- Closes the middle of a three-jaw gripper's top face, so that chips stay off the wedge that drives the jaws.
- Datum: the gripper's axis and the housing's top face.
- Housing: a 16 mm central well, with three jaw slots 12.4 wide running out of it at 30°, 150° and 270°. Three M3 threads at radius 10.75, at 90°, 210° and 330°.
- Jaws: their raised inner parts lie just under 0.5 mm below the face and reach from 6.2 to 16 mm off the axis when closed. They move out by 8 mm.
- Fingers may begin 16 mm from the axis and stand above the face.
- The wedge rises to just under 0.4 mm below the face and doesn't strike the cover.
- No working load; dry factory air, hand tools.
- 1,000 a year.

With no working load, a flat plate will do. I laser-cut it from 2.5 mm S235 sheet, countersink it and blacken it.

- The disc is 30 across, which covers the well and the three threads.
- Over the jaws it has flats 13.2 from the axis. They leave 2.8 mm to the fingers when the jaws are closed.
- The cost is at the other end of travel: the jaw's inner part then begins at 14.2, so a 1 mm gap shows in plan. Coarse dust stays out until nearly full opening, but not beyond.
- The 2.5 mm thickness lets the countersunk M3 heads sit 0.6 below the surface, where work and fingers can't catch them.
- The upper edges are broken by 0.3. A shallow 8 mm dimple lies in the middle.

CAD program (CadQuery, mm):

```python
"""Centre cover."""

import cadquery as cq

JAWS = (270, 30, 150)                           # directions of the jaws
SECTORS = tuple(a + 60 for a in JAWS)           # directions of the cover's screws
EDGE = 0.3
LID_D, LID_T, LID_FLAT = 30, 2.5, 13.2
LID_DIMPLE_D, LID_DIMPLE_DEPTH = 8, 0.2
LID_SCREW_R = 10.75
LID_CLEAR = 3.4
LID_SINK = 7.5

lid = (
    cq.Workplane("XY")
    .circle(LID_D / 2)
    .extrude(LID_T)
    .polarArray(LID_FLAT + LID_D / 2, JAWS[0], 360, 3)
    .rect(LID_D, LID_D)
    .cutThruAll()
    .faces(">Z")
    .chamfer(EDGE)
)
lid = (
    lid.faces(">Z")
    .workplane(origin=(0, 0, LID_T))
    .hole(LID_DIMPLE_D, LID_DIMPLE_DEPTH)
    .polarArray(LID_SCREW_R, SECTORS[0], 360, 3)
    .cskHole(LID_CLEAR, LID_SINK, 90)
)

result = lid
```
